Each jaw of our underwater gripper swings 42° on a fixed pin of 13.96 mm, and needs a bearing at each side. The jaw is 37 mm wide with an 18 mm bore right through. Measured from either side of the jaw, a flat cheek stands 4 mm away, and the jaw must not rub on it.

A grease passage enters the bore at mid-width, and fresh grease should push the old out past the bearings. The pivot carries up to 30 kN, so 15 kN falls on each side. Nothing keeps the sea water or silt out. Two per jaw and two jaws make 120 a year.

A plain bronze bush with a flange does both jobs: the bore carries the jaw, and the flange is its thrust washer. The stock ordered is aluminium bronze CW307G, turned from bar in one chucking so that bore and seat are concentric.

The sleeve is 14 mm long, so two of them leave a 9 mm space in the middle of the jaw for grease. With the flange, 16.8 mm of bore bears on the pin: 15,000 / (14 × 16.8) = 64 MPa.

The outside is 18.05 mm for a press fit, with a short cone to start it. Pressing in closes the bore by about 0.04 mm, so it is turned to 14.06 mm and ends with about 0.06 mm of play. The flange is 23 mm across and 3.8 mm thick, which leaves the jaw 0.4 mm of end play in all.

CAD program (build123d, mm):

```python
"""Pivot bush. The flange, which is the jaw's thrust washer, stands on Z = 0."""

from math import radians, tan
from build123d import *

LEAD_IN = 20  # degrees: slope of the cone that starts the press fit
EDGE = 0.5
BUSH_D, BUSH_L, BUSH_PRESS, BUSH_LEAD, BUSH_FLANGE_D, BUSH_FLANGE_T = 18, 14, 0.05, 1, 23, 3.8
BUSH_BORE = 14.06  # as turned: pressing in closes it by 0.04
TAPER = tan(radians(LEAD_IN))

r, bore, flange = (BUSH_D + BUSH_PRESS) / 2, BUSH_BORE / 2, BUSH_FLANGE_D / 2
with BuildPart() as bush:
    with BuildSketch(Plane.XZ):
        Polygon((bore + EDGE, -BUSH_L), (r - BUSH_LEAD * TAPER, -BUSH_L), (r, BUSH_LEAD - BUSH_L), (r, 0), (flange, 0), (flange, BUSH_FLANGE_T - EDGE),
                (flange - EDGE, BUSH_FLANGE_T), (bore + EDGE, BUSH_FLANGE_T), (bore, BUSH_FLANGE_T - EDGE), (bore, EDGE - BUSH_L), align=None)
    revolve(axis=Axis.Z)

result = bush.part
```
